- Skin for one corner of a robot vehicle's base, 580 × 800 mm with 60 mm corner radii. Datum: centre, on the floor; the corner is at −x, −y.
- Neighbouring covers end at x −101.5 and y −149.5. Their profile must run on: a lower band from 148 to 194 mm high, and an upper one from 240 to 298 mm, set in 4 mm.
- Between the bands, laser scanners look along the sides at 200 mm. The outer 58 mm must stay open.
- Floor plate: top at 180 mm. M5 screws come up through it at (−130, −325) and (−215, −180).
- The cover slides on over castor mountings, which stand up to 166 mm high at rest.
- Lamp: 40 × 20 mm, facing forward at x −148, 261 mm high, with two 2.9 mm tapping screws 52 mm apart, driven from inside.
- A foot may push with 100 N.
- 80 a year.

Two bands with a deep slot between them make an undercut all round the corner. A mould would need slides, so I sinter the cover in PA12, with 3 mm walls.

It hangs on two feet that reach from the slot's wall down to the floor plate. Each has a boss for a heat-set M5 insert, so the screws go in from below and the cover slides off outward.

The feet are the weak point. With 100 N on the lower band's edge, 58 mm out, two plain uprights of 22 × 3 mm would see 5,800 / (2 × 33) = 88 MPa, about twice what the nylon bears. So each foot has two 4 mm ribs, 15 mm apart. They run from its toe up the wall and out under the slot's floor, and end at 170 mm, above the castor mountings.

The lamp's opening has 0.3 mm of play all round. Two small posts behind it take the tapping screws.

The part in CadQuery (millimetres):

```python
"""Corner cover. The right-hand one opens round a scanner."""

from math import radians, tan
import cadquery as cq

BASE_W, BASE_L, BASE_R, BASE_H = 580, 800, 60, 300
LOWER_Z = 148
SLOT_Z = 194
UPPER_Z = 240
COVER_TOP = 298
SLOT_DEPTH, UPPER_INSET, COVER_WALL, COVER_GAP = 58, 4, 3, 0.5
WAIST_R, SLOT_FALL, BAND_LEAN, COVER_DRAFT = 6, 1, 0.6, 1  # the slot's faces and the bands lean a little, all round the base
END_COVER, SIDE_COVER = 102, 150  # half lengths
LAMP, LAMP_X, LAMP_Z, LAMP_HOLES = (40, 20), 148, 261, 52
CHASSIS, CHASSIS_Z = (456, 672, 8), 172
BAY_Z = CHASSIS_Z + CHASSIS[2]

HALF_W, HALF_L = BASE_W / 2, BASE_L / 2
WAIST_X, WAIST_Y = HALF_W - SLOT_DEPTH, HALF_L - SLOT_DEPTH
TAB_IN, TAB_W, TAB_T, INSERT = 17, 22, 4, (6, 8)
TAB_TOE, TAB_RIB_PITCH, TAB_RIB_RISE, TAB_RIB_END = 8, 15, 40, 15  # a foot's length past its screw; its two ribs' pitch, height over it and depth at their lower end
CORNER_RIB_Z = 170


def corner_tabs(hand):
    return [
        cq.Location((hand * 130, TAB_IN - WAIST_Y, BAY_Z + TAB_T)),
        cq.Location((hand * (WAIST_X - TAB_IN), -180, BAY_Z + TAB_T), (0, 0, 1), hand * 90),
    ]


def hull_band(corners, radius):
    """A section, drawn outward from a corner's centre, that runs round the left front corner of the base; its second corner is rounded."""
    x, y = HALF_W - BASE_R, HALF_L - BASE_R
    points = [(-u, z) for u, z in corners]
    section = (
        cq.Sketch()
        .polygon([*points, points[0]])
        .vertices(cq.selectors.NearestToPointSelector((*points[1], 0)))
        .fillet(radius)
    )
    side = cq.Workplane("XZ", origin=(-x, -y, 0)).placeSketch(section)
    end = cq.Workplane("YZ", origin=(-x, -y, 0)).placeSketch(section)
    z0, z1 = sorted((corners[0][1], corners[-1][1]))
    middle = cq.Workplane("XY", origin=(0, 0, z0)).box(x, y, z1 - z0, centered=False).translate((-x, -y, 0))
    return (
        side.revolve(90, (0, 0), (0, 1))
        .union(side.extrude(-y))
        .union(end.extrude(x))
        .union(middle)
    )


def waist(inset):
    height = UPPER_Z - BAY_Z
    lower, upper = (
        cq.Sketch()
        .rect(2 * (WAIST_X - inset + more), 2 * (WAIST_Y - inset + more))
        .vertices()
        .fillet(WAIST_R - inset + more)
        for more in (0, height * tan(radians(COVER_DRAFT)))
    )
    return (
        cq.Workplane("XY", origin=(0, 0, BAY_Z + TAB_T))
        .placeSketch(lower, upper.moved(cq.Location((0, 0, height))))
        .loft(ruled=True)
    )


def hull(inset):
    """Lower band, scanner slot and upper band; with an inset, the room inside them."""
    floor, ceiling = SLOT_Z - inset, UPPER_Z + inset
    lower, upper = BASE_R - inset, BASE_R - inset - UPPER_INSET
    return (
        waist(inset)
        .union(hull_band([(0, floor + SLOT_FALL), (lower - BAND_LEAN, floor), (lower, LOWER_Z), (0, LOWER_Z)], 9 - inset))
        .union(hull_band([(0, ceiling - SLOT_FALL), (upper - BAND_LEAN, ceiling), (upper, COVER_TOP), (0, COVER_TOP)], 5 - inset))
    )


def tab_rib(low):
    """From a tab's toe up the slot's wall, out under the slot's floor and down the cover, halfway into each wall."""
    inner, floor, end = COVER_WALL / 2 - TAB_IN, SLOT_Z - COVER_WALL / 2 - BAY_Z - TAB_T, low - BAY_Z - TAB_T
    outer = inner - SLOT_DEPTH
    return [
        (TAB_TOE - 1, -TAB_T),
        (TAB_TOE - 1, 0),
        (inner, TAB_RIB_RISE),
        (inner, floor),
        (outer + 5, floor),
        (outer, floor - 5),
        (outer, end),
        (outer + TAB_RIB_END, end),
        (inner, -TAB_T),
    ]


def make_tab(low):
    """A foot that reaches down from the slot's wall to the chassis, with a boss for an insert between two ribs."""
    height, wall, rib = SLOT_Z - BAY_Z - 0.5, COVER_WALL - TAB_IN, tab_rib(low)
    length, grown = TAB_IN + TAB_TOE, height * tan(radians(COVER_DRAFT))
    tab = (
        cq.Workplane("XY", origin=(0, length / 2 - TAB_IN, -TAB_T))
        .rect(TAB_W, length)
        .workplane(offset=height)
        .rect(TAB_W + 2 * grown, length + 2 * grown)
        .loft(ruled=True)
    )
    step = [(wall, 0), (10, 0), (10, height), (wall - grown, height)]
    tab = tab.cut(cq.Workplane("YZ").polyline(step).close().extrude(TAB_W, both=True))
    for side in (-1, 1):
        tab = tab.union(
            cq.Workplane("YZ", origin=(side * TAB_RIB_PITCH / 2, 0, 0))
            .polyline(rib)
            .close()
            .extrude(TAB_T / 2, both=True)
        )
    boss_h = INSERT[1] - TAB_T
    tab = tab.union(cq.Workplane(obj=cq.Solid.makeCone(INSERT[0], INSERT[0] - 0.2, boss_h)))
    return tab.cut(cq.Workplane("XY", origin=(0, 0, boss_h)).circle(INSERT[0] / 2).extrude(-INSERT[1]))


hand = -1

x, y, lean = END_COVER + COVER_GAP / 2, SIDE_COVER + COVER_GAP / 2, 0.7
ends = [(x, WAIST_Y - 4), (x + lean, HALF_L + 1), (HALF_W + 1, HALF_L + 1), (HALF_W + 1, y + lean), (WAIST_X - 4, y), (x, y)]
cover = (
    hull(0)
    .cut(hull(COVER_WALL))
    .intersect(cq.Workplane("XY").polyline([(hand * a, -b) for a, b in ends]).close().extrude(BASE_H))
)

tab = make_tab(CORNER_RIB_Z).val()
for place in corner_tabs(hand):
    cover = cover.union(cq.Workplane(obj=tab.moved(place)))

# On the inner face of the upper band, Z outward.
lamp_y = UPPER_INSET + COVER_WALL - HALF_L
lamp = cq.Workplane("XZ", origin=(hand * LAMP_X, lamp_y, LAMP_Z))
window = cq.Sketch().rect(LAMP[0] + 0.6, LAMP[1] + 0.6).vertices().fillet(6)
cover = cover.cut(lamp.placeSketch(window).extrude(COVER_WALL, both=True))
for side in (-1, 1):
    foot = cq.Vector(hand * LAMP_X + side * LAMP_HOLES / 2, lamp_y, LAMP_Z)
    cover = cover.union(cq.Workplane(obj=cq.Solid.makeCone(3.2, 3, 7, foot, cq.Vector(0, 1, 0))))
cover = cover.cut(lamp.workplane(offset=-7).rarray(LAMP_HOLES, 1, 2, 1).circle(2.3 / 2).extrude(8))

result = cover
```
